- The point where a transformer tank is connected to the yard's earth.
- The terminal is an M12 stud, for cable lugs with a 13 mm hole and up to 8 mm thick in all.
- The lugs are clamped between two washers, each 24 mm across and 2.5 mm thick, then a 2.5 mm spring washer and a 10.8 mm nut.
- It stands on the upright side of the tank's steel pan, 6 mm thick. Datum: the pan's underside and end. The stud's axis is 30 mm up and 40 mm in; the side is flat from 12 mm up.
- The tank is spray painted after welding, but the contact face must conduct.
- Outdoors in rain, −25 to 40 °C, visited a few times a year.
- Load: tightening by hand spanner.
- 500 a year.

A painted or rusted contact face would spoil the earth connection, so this face has to stay bare outdoors. Stainless steel 304 allows that and can still be welded to the pan. The stud is turned in one piece with its pad, so no joint lies between the thread and the weld.

The pad is 30 mm across, which leaves 3 mm round the washers. It is 10 mm thick, so the contact face stands clear of the weld at its foot. On the pan, its lower edge is 3 mm above the bend, on flat metal.

The M12 part is 30 mm long. Washers, spring washer and nut take 18.3 mm and the lugs up to 8 mm, so 3.7 mm still shows beyond the nut. The thread stops 4 mm short of the pad. The washers alone fill 7.5 mm, so the nut never reaches the plain part.

The part in CadQuery (millimetres):

```python
"""Earth stud. The origin is on its axis, where the pad meets the pan's side; Z points out of the tank."""

import cadquery as cq

EARTH_D = 30
EARTH_PAD = 10

# ISO metric thread M12
THREAD_D = 12
THREAD_PITCH = 1.75
THREAD_START = 40

neck = round(THREAD_D - 1.5 * THREAD_PITCH, 1)

pad = (
    cq.Workplane("XY")
    .circle(EARTH_D / 2)
    .extrude(EARTH_PAD)
    .faces(">Z")
    .edges()
    .chamfer(0.5)
)

# stud M12
stud = (
    cq.Workplane("XY")
    .circle(THREAD_D / 2)
    .extrude(THREAD_START)
    .faces(">Z")
    .edges()
    .chamfer((THREAD_D - neck) / 2)
)

result = pad.union(stud)
```
